The steel front guard of a floor scrubber ends 62 mm above the floor. Close that gap so that litter and toes don't get under the nose, yet let the machine cross door sills.

The guard's outer face is flat at the middle, then bends back on each side through 10° at 850 mm radius and 80° at 145 mm radius, and runs straight to the rear. Half its length to a point 255 mm behind the front is 463 mm; cover at least 450 mm of that. Four M8 carriage bolts with 8 mm square necks pass through the guard 80 mm above the floor, 63 and 322 mm to each side of the middle, measured along its face. Steel straps outside, from 65 to 95 mm up, press the part against the guard. Indoor floors, detergent, 5 to 40 °C; 800 a year.

It has to fold under a sill and spring back for years, in detergent, so I take 4 mm EPDM sheet. The shape is a flat strip about 930 mm long and 84 mm high, cut on a steel-rule die and simply laid round the guard. No mould is needed, and a worn one is replaced by undoing four bolts.

The strip reaches from 94 mm down to 10 mm above the floor. It clears a flat floor without dragging, and the 52 mm below the guard can bend freely.

The four holes are 8.8 mm squares, because the bolts' necks reach through the strap into the rubber. The rubber's middle lies 2 mm outside the guard's face, so round the corners it needs more length: in the flat, the outer holes sit about 2.5 mm further out than on the guard.

The model, in build123d:

```python
"""Skirt, bent as it lies on the guard. The floor is z = 0; y runs to the rear, and the guard's front is at y = 7."""

import math
from build123d import *

GUARD = [(82, 7, 850), (281, 42, 145), (281, 340, 0)]
SKIRT_FOOT = 10
SKIRT_TOP = 94
SKIRT_END = 262
SKIRT_T = 4
SKIRT_BOLTS, SKIRT_BOLT_Z = (63, 322), 80  # along the guard from its middle


def turns_of(corners, closed):
    """Each corner with the directions before and after it, and the angle between them."""
    points = [Vector(c[0], c[1]) for c in corners]
    for k, point in enumerate(points):
        before, after = point - points[k - 1], points[(k + 1) % len(points)] - point
        if not closed and k in (0, len(points) - 1):
            before = after = after if k == 0 else before
        before, after = before.normalized(), after.normalized()
        left = Vector(-before.Y - after.Y, before.X + after.X).normalized()
        yield point, before, after, left, math.atan2(before.cross(after).Z, before.dot(after)), corners[k][2] if len(corners[k]) > 2 else 0


def parallel(corners, inset, closed=True):
    """The outline that runs inset to the left of this one."""
    moved = []
    for point, _, _, left, turn, radius in turns_of(corners, closed):
        point += left * (inset / math.cos(turn / 2))
        moved.append((point.X, point.Y, max(radius - math.copysign(1, turn) * inset, 0) if radius and abs(turn) > 1e-6 else 0))
    return moved


def run(corners, inset=0.0, closed=True):
    """The lines and arcs of an outline."""
    bends, edges = [], []
    for point, before, after, left, turn, radius in turns_of(parallel(corners, inset, closed), closed):
        reach = radius * math.tan(abs(turn) / 2)
        bends.append((point - before * reach, point + left * math.copysign(radius / math.cos(turn / 2) - radius, turn), point + after * reach, radius))
    for k, (start, middle, end, radius) in enumerate(bends):
        if radius:
            edges.append(Edge.make_three_point_arc(start, middle, end))
        following = bends[(k + 1) % len(bends)][0]
        if (closed or k < len(bends) - 1) and (following - end).length > 1e-4:
            edges.append(Edge.make_line(end, following))
    return edges


def outline(corners, inset=0.0):
    return Face(Wire(run(corners, inset)))


def prism(corners, low, high, inset=0.0, at=Plane.XY):
    return at * Solid.extrude(Pos(0, 0, low + inset) * outline(corners, inset), (0, 0, high - low - 2 * inset))


def strip(middle, t, low, high, at=Plane.XY):
    """Sheet of thickness t, bent along its middle line."""
    add(prism([*parallel(middle, -t / 2, False), *parallel(middle, t / 2, False)[::-1]], low, high, at=at))


def mirrored(corners):
    return [(-u, *rest) for u, *rest in reversed(corners)]


def on_guard(distance, depth):
    """A place on the front guard, so far round from its middle, depth behind its face."""
    face = Wire(run(GUARD_LINE, 0, False))
    share = 0.5 + distance / face.length
    way = face % share
    return Plane(face @ share + Vector(-way.Y, way.X) * depth + Vector(0, 0, SKIRT_BOLT_Z), x_dir=way, z_dir=(way.Y, -way.X, 0)).location


SKIRT_ROUND = [way * d for d in SKIRT_BOLTS for way in (1, -1)]
GUARD_LINE = mirrored(GUARD) + GUARD
SKIRT_HALF_LINE = [*GUARD[:2], (GUARD[2][0], SKIRT_END, 0)]
SKIRT_LINE = parallel(mirrored(SKIRT_HALF_LINE) + SKIRT_HALF_LINE, -SKIRT_T / 2, False)


def square_holes(distances, depth):
    with Locations(*[on_guard(d, depth) for d in distances]):
        Box(8.8, 8.8, 10, mode=Mode.SUBTRACT)  # DIN 603 M8 neck


with BuildPart() as skirt:
    strip(SKIRT_LINE, SKIRT_T, SKIRT_FOOT, SKIRT_TOP)
    square_holes(SKIRT_ROUND, -SKIRT_T / 2)

result = skirt.part
```
